- One of a pair that joins a saw's depth link to the tail of its rocking truck. 1,600 a year.
- Datum: rear axle centre, in mm. The 20 mm axle passes through and is welded.
- The deck's underside is 61 above the axle, and its rear edge is 23 behind.
- The link's M10 pin is 60.8 behind the axle and 70.5 above it. The link is a 26.9 tube that runs between the two lugs and leans back 20°.
- The pair takes 3 kN along the link, whose line passes 33 behind the axle. Forced winding against a stop can raise this to 8 kN. The joint turns about 23° as the saw is raised.
- Wet slurry, painted after welding.

Each lug takes half the link's 3 kN. On a 10 mm pin in 5 mm plate that is 1,500 / 50 = 30 MPa of bearing pressure, so 5 mm of S355 is ample.

The upper part is a strip 30 mm wide, set along the link's own line with the pin in its middle, so the force runs straight down it. Beside the 10.3 mm hole it sees only 1,500 / (19.7 x 5) = 15 MPa. Forced to 8 kN, the two figures become 80 and 41 MPa, still far below yield.

Lower down the plate widens forward to take in the axle, through a 20.25 mm hole, and to meet the deck's underside. The 1.5 kN acting 33 mm from the axle makes 50 Nm. Two welds 61 mm apart, at axle and deck, hold that with about 0.8 kN each. The axle's weld also takes the link's own 1.5 kN, which at its 20° lean makes about 1.9 kN in all, still little for a weld round a 20 mm axle. A step at the top edge keeps the plate clear of the deck's rear end. It is a flat laser blank, and the same one serves both sides.

CAD program (OpenSCAD, mm):

```openscad
// Clevis lug.

$fn = 96;

AXLE_BORE = 20.25;
LEAN = 20;
PLATE = 5;
DECK_Z = 66;
LINK_U = -33;
LINK_PIN_V = 87;

function turned(x, z, angle) =
    [x * cos(angle) - z * sin(angle), x * sin(angle) + z * cos(angle)];

// Side-view x (forward) and y (up) from the axle, of a point given forward, square to the link (u), and up along the link (v).
function col(u, v) = turned(u, v, LEAN);

LINK_PIN = col(LINK_U, LINK_PIN_V);

function unit(v) = v / norm(v);

// Points of the corner p between its neighbours a and b, rounded to radius r.
function rounded_corner(a, p, b, r) =
    r == 0 ? [p] :
    let (
        to_a = unit(a - p),
        to_b = unit(b - p),
        half = acos(to_a * to_b) / 2,
        centre = p + unit(to_a + to_b) * r / sin(half),
        start = p + to_a * r / tan(half) - centre,
        start_angle = atan2(start.y, start.x),
        side = sign(to_a.y * to_b.x - to_a.x * to_b.y),
        sweep = side * (180 - 2 * half),
        steps = ceil($fn * abs(sweep) / 360)
    )
    [for (i = [0 : steps])
        let (angle = start_angle + sweep * i / steps)
        centre + r * [cos(angle), sin(angle)]];

module rounded_polygon(corners) {
    n = len(corners);
    points = [for (c = corners) [c[0], c[1]]];
    polygon([
        for (i = [0 : n - 1])
            each rounded_corner(points[(i + n - 1) % n], points[i], points[(i + 1) % n], corners[i][2])
    ]);
}

module clevis_lug() {
    top = LINK_PIN_V + 15;
    under = DECK_Z - PLATE;
    // [x, y, corner radius]
    corners = [
        [each col(LINK_U - 15, top), 6],
        [each col(LINK_U + 15, top), 6],
        [each col(LINK_U + 15, 71), 4],
        [20, under, 0],
        [20, -20, 18],
        [each col(LINK_U - 15, -6), 30],
    ];
    linear_extrude(height = PLATE)
        difference() {
            rounded_polygon(corners);
            circle(d = AXLE_BORE);
            translate(LINK_PIN)
                circle(d = 10.3);
        }
}

clevis_lug();
```
